Two thin strips hang the lever of a balance's weighing cell from its frame and form its hinge, which must have neither play nor friction. Measured from the hinge axis, each strip lies flat against the frame from 3 mm upward and against the lever from 3.4 mm downward, on faces 8 mm high on the frame and 7.2 mm on the lever, with M3 threads 7 mm above and below the axis, under 7 mm washers. At full load, with the weight of the pan and all that hangs with it, a strip carries about 34 N in tension, and an estimated 80 N when someone leans on the pan's edge, while the lever turns by up to 0.3 degrees either way; its resistance to turning must be small and stay the same for years at 10 to 30 °C, and 8,000 a year are needed.

A hinge without play or friction has to bend, and it must spring back without creep. Hard beryllium copper does that, and the strips are blanked from ready-hardened sheet, so no heat treatment can warp them.

The strip is 0.15 mm thick, since bending stiffness grows with the cube of thickness: 0.3 mm would resist the lever eight times as much. Between the clamped ends it narrows from 8 to 4 mm, which halves the stiffness again and keeps the bending in the 6 mm long waist. The waist sees 34 / (4 x 0.15) = 57 MPa at full load and 80 / 0.6 = 133 MPa in a lean, far below what the hard strip bears. Turning an unloaded strip by 0.3 degrees takes only about 8 MPa (130,000 x 0.075 x 0.005 / 6).

Radii of 1.5 mm lead from the waist into the ends, so no sharp corner starts a crack. The ends keep the full 8 mm, which gives the washers a flat seat round the 3.2 mm holes.

The model, in CadQuery:

```python
"""Pivot flexure, lying flat: the hinge axis is the X axis, and the strip's length, upright in the balance, runs along Y.

The face at z = 0 lies against frame and lever. NOSE_Z and WING_Z are the heights of the upper and lower screws above the bench.
"""

import cadquery as cq

STRIP_T, STRIP_W, STRIP_WAIST = 0.15, 8, 4
NOSE_Z = 48
WING_Z = 34
JAW = 8
pitch = NOSE_Z - WING_Z
free = NOSE_Z - WING_Z - JAW

notch_x = (STRIP_W + STRIP_WAIST) / 2
notches = (
    cq.Workplane("XY")
    .pushPoints([(-notch_x, 0), (notch_x, 0)])
    .rect(STRIP_W, free)
    .extrude(STRIP_T)
    .edges("|Z")
    .fillet(1.5)
)

strip = (
    cq.Workplane("XY")
    .rect(STRIP_W, pitch + STRIP_W)
    .extrude(STRIP_T)
    .edges("|Z")
    .fillet(1)
    .cut(notches)
    .faces(">Z")
    .workplane(origin=(0, 0, 0))
    .pushPoints([(0, -pitch / 2), (0, pitch / 2)])
    .hole(2 * 1.6)
)

result = strip
```
